Front frame for the infrared obstacle head on a drone's roof; 100,000 a year.

Millimetres: x from the middle line, y rearward from the rotors' centre, z from the floor.
- Head: its front opening lies at y -55.2, centred on z 55.5. It is 21.6 x 10 outside with round ends, and its wall is 1 thick. The frame is glued to it.
- Circuit board in the head: 15 wide, z 52.1 to 52.9, front end at y -55.0. The head holds it up from below; this piece must keep it from lifting.
- Emitter: 4.6 across, on the middle of the opening, its front at y -56.3.
- Face plate: 0.5 thick, stuck on the front round the emitter, with its edge protected.

It carries no load beyond handling.

The emitter's front fixes the plate: 1.1 mm thick, with a 4.7 mm hole, so the emitter ends flush with its front. A rim 1 mm wide and 0.5 mm high frames that face plate and hides its cut edge.

Two ribs on the rear reach 2 mm into the head, 0.05 mm above the board, and keep it down once the frame is glued. No screw or clip is needed.

To centre the frame I use two curved spigots, 1.5 mm deep, that fit inside the round ends of the opening with 0.05 mm to spare. They cover only the outer and upper part of each end, because the board fills the space below.

With details on both faces but none across them, it is a simple two-part moulding. ABS suits the glue joint.

The model, in OpenSCAD:

```openscad
// Sensor bezel.

$fn = 96;

THICK = 1;
DRAFT = 1;
SIDES = [1, -1];
BEZEL_PLATE = 1.1;
BEZEL_RIM = 1;
RIM_HIGH = 0.5;
SENSOR_Z = 55.5;
SENSOR_FRONT = [-55.2, 21.6, 10];
SHROUD_D = 4.6;
OBSTACLE_Z = 52.1;
OBSTACLE_THICK = 0.8;
LEDGE_X = 4;
LEDGE_WIDE = 1.2;

eps = 0.01;

y = SENSOR_FRONT[0];
wide = SENSOR_FRONT[1];
high = SENSOR_FRONT[2];

// Points along an arc, without its last one, so that arcs chain into an outline.
function arc_points(about, r, from, to, steps = 48) =
    [for (i = [0 : steps - 1])
        let (a = from + (to - from) * i / steps)
        about + r * [cos(a), sin(a)]];

module arc_slot(about, r, middle, arc, wide) {
    a0 = middle - arc / 2;
    a1 = middle + arc / 2;
    polygon(concat(
        arc_points(about, r + wide / 2, a0, a1),
        arc_points(about + r * [cos(a1), sin(a1)], wide / 2, a1, a1 + 180),
        arc_points(about, r - wide / 2, a1, a0),
        arc_points(about + r * [cos(a0), sin(a0)], wide / 2, a0 + 180, a0 + 360)
    ));
}

// Extrudes a sketch in x and z along Y, between two values of y.
module extrude_y(start, end) {
    rotate([90, 0, 0])
        translate([0, 0, -max(start, end)])
            linear_extrude(height = abs(end - start))
                children();
}

// A stadium, true to size at start, narrowing by angle toward the lower y at end.
module stadium(wide, high, start, end, inset = 0, angle = DRAFT) {
    depth = start - end;
    r = high / 2 - inset;
    hull()
        for (side = SIDES)
            translate([side * (wide - high) / 2, start, SENSOR_Z])
                rotate([90, 0, 0])
                    cylinder(h = depth, r1 = r, r2 = r - depth * tan(angle));
}

// Two ribs that keep the circuit board down.
module board_keepers(root, tip) {
    bottom = OBSTACLE_Z + OBSTACLE_THICK + 0.05;
    for (side = SIDES)
        translate([side * (LEDGE_X + LEDGE_WIDE / 2) - LEDGE_WIDE / 2, root, bottom])
            cube([LEDGE_WIDE, tip - root, 1.2]);
}

difference() {
    union() {
        difference() {
            stadium(wide, high, y, y - BEZEL_PLATE - RIM_HIGH);
            stadium(wide, high, y - BEZEL_PLATE, y - BEZEL_PLATE - RIM_HIGH - eps, BEZEL_RIM, 0);
        }
        board_keepers(y - eps, y + 2);
        for (side = SIDES)  // spigots
            extrude_y(y - eps, y + 1.5)
                arc_slot([side * (wide - high) / 2, SENSOR_Z], high / 2 - 1.5 * THICK - 0.05, 90 - side * 65, 80, THICK);
    }
    extrude_y(y + eps, y - BEZEL_PLATE - eps)
        translate([0, SENSOR_Z])
            circle(d = SHROUD_D + 0.1);
}
```
